Chips from the cutter must not reach the ball screw and guide shafts inside a router's beam. This cover closes the beam's front.

Datum: the middle of the opening, on the cover's back face.

- Side plates stand 496 apart.
- Fixing bars at both ends have M4 threads at ±240.5 across and at -53, 0 and 53 in height.
- Arms of the moving carriage pass above and below, 66 from the middle.
- Moving blocks run 9 behind the datum face and 9 before it, along the whole length.
- A person may push the middle with about 20 N; the cover must then not touch what moves.
- Workshop dust, and wiping with a damp cloth. 400 a year.

The cover is a flat sheet with six holes: laser-cut DC01 steel, powder coated against damp cloths. There is little room for bent edges, since blocks run close on both faces.

It is 495 long, which leaves 0.5 to each side plate, and 122 high, which leaves 5 to the carriage arms above and below.

The push sets the thickness. At 2 mm the strip has 122 x 2³ / 12 = 81 mm⁴. With ends free to turn, 20 N in the middle bends it 20 x 481³ / (48 x 206,000 x 81) = 2.8 mm, well short of the block 9 mm behind. A 1 mm sheet would bend eight times as far and touch it.

Holes are 4.5 for M4. Button heads stand 2.2 proud, so 4.8 mm stays free in front. Corners are rounded by 2.

The part in CadQuery (millimetres):

```python
"""Front cover."""

import cadquery as cq

CLEARANCE = {3: 3.4, 4: 4.5, 5: 5.5, 6: 6.6, 8: 9}

UPRIGHT_Y = 248
COVER_T = 2
BATTEN_W = 15
FRONT_COVER_H = 122
COVER_SCREW_V = 53
BATTEN_Y = UPRIGHT_Y - BATTEN_W / 2
FRONT_COVER_W, COVER_CORNER = 2 * UPRIGHT_Y - 1, 2

cover = (
    cq.Workplane("XY")
    .box(FRONT_COVER_W, FRONT_COVER_H, COVER_T, centered=(True, True, False))
    .edges("|Z")
    .fillet(COVER_CORNER)
    .faces(">Z")
    .workplane(origin=(0, 0, COVER_T))
    .rarray(2 * BATTEN_Y, COVER_SCREW_V, 2, 3)
    .hole(CLEARANCE[4])
)

result = cover
```
